- A fence that keeps bedding and trouser hems away from a swinging arm beside a patient's foot.
- Datum: the toe axis for heights, and the middle of the supporting tower for sideways positions.
- Support: the tower's front face is 10 wide, stands 40 behind the axis and ends at height 45. It has M4 threads at heights 29 and 40.
- Arm: a 3 mm web, 7 to 10 outward, with a rim of 24 mm radius about the axis.
- Foot: its side comes to 14 inboard.
- Sensor housing: outward of the tower, reaching up to height 12.
- Load: cloth and an occasional knock.
- Indoors, within reach of bare skin; 40 a year.

The fence only has to turn cloth aside, so a flat 1.5 mm sheet of 5052 is enough, cut by laser and screwed to the tower with no bend.

With its corner rounded it reaches 25 mm outward, well past the arm's outer face at 10 mm, and 11 mm inboard, which leaves 3 mm to the foot. The lower edge is at height 21, clear of the sensor housing. The top is at 52, above the tower, so that a hem slides over the sheet and not on to the tower's corner.

The outer edge sweeps from the bottom corner up to the top in an arc of 70 mm radius. Cloth has no square shoulder there to catch on, and the unused corner is saved. All corners are rounded to 3 mm for bare skin. The sheet stays about 20 mm from the arm's rim. Two 4.5 mm holes, 11 mm apart, stop it from turning.

The model, in OpenSCAD:

```openscad
// Crank guard. A fence behind the crank arm's swinging web, against bedding and hems; x from the tower's middle, z from the toe axis, and y = 0 on the tower's front face.

$fn = 96;

skin = 1.5;
clear_m4 = 4.5;
tower_round = 3;
crank_guard = [-11, 27, 21, 52];  // x from, x to, z from, z to
guard_sweep = 70;  // the radius of its edge
guard_screw_z = [29, 40];
eps = 0.01;

x0 = crank_guard[0];
x1 = crank_guard[1];
z0 = crank_guard[2];
z1 = crank_guard[3];

// The sweep's centre, below and left of the chord from (0, z1) to (x1, z0)
chord = [x1, z0 - z1];
rise = sqrt(pow(guard_sweep, 2) - pow(norm(chord) / 2, 2));
sweep_centre = [x1, z0 + z1] / 2 + rise * [chord[1], -chord[0]] / norm(chord);

module outline() {
    offset(r = tower_round)
        offset(delta = -tower_round)
            intersection() {
                translate([x0, z0])
                    square([x1 - x0, z1 - z0]);
                translate(sweep_centre)
                    circle(r = guard_sweep, $fn = 720);
            }
}

rotate([90, 0, 0])
    difference() {
        linear_extrude(skin)
            outline();
        for (z = guard_screw_z)
            translate([0, z, -eps])
                cylinder(d = clear_m4, h = skin + 2 * eps);
    }
```
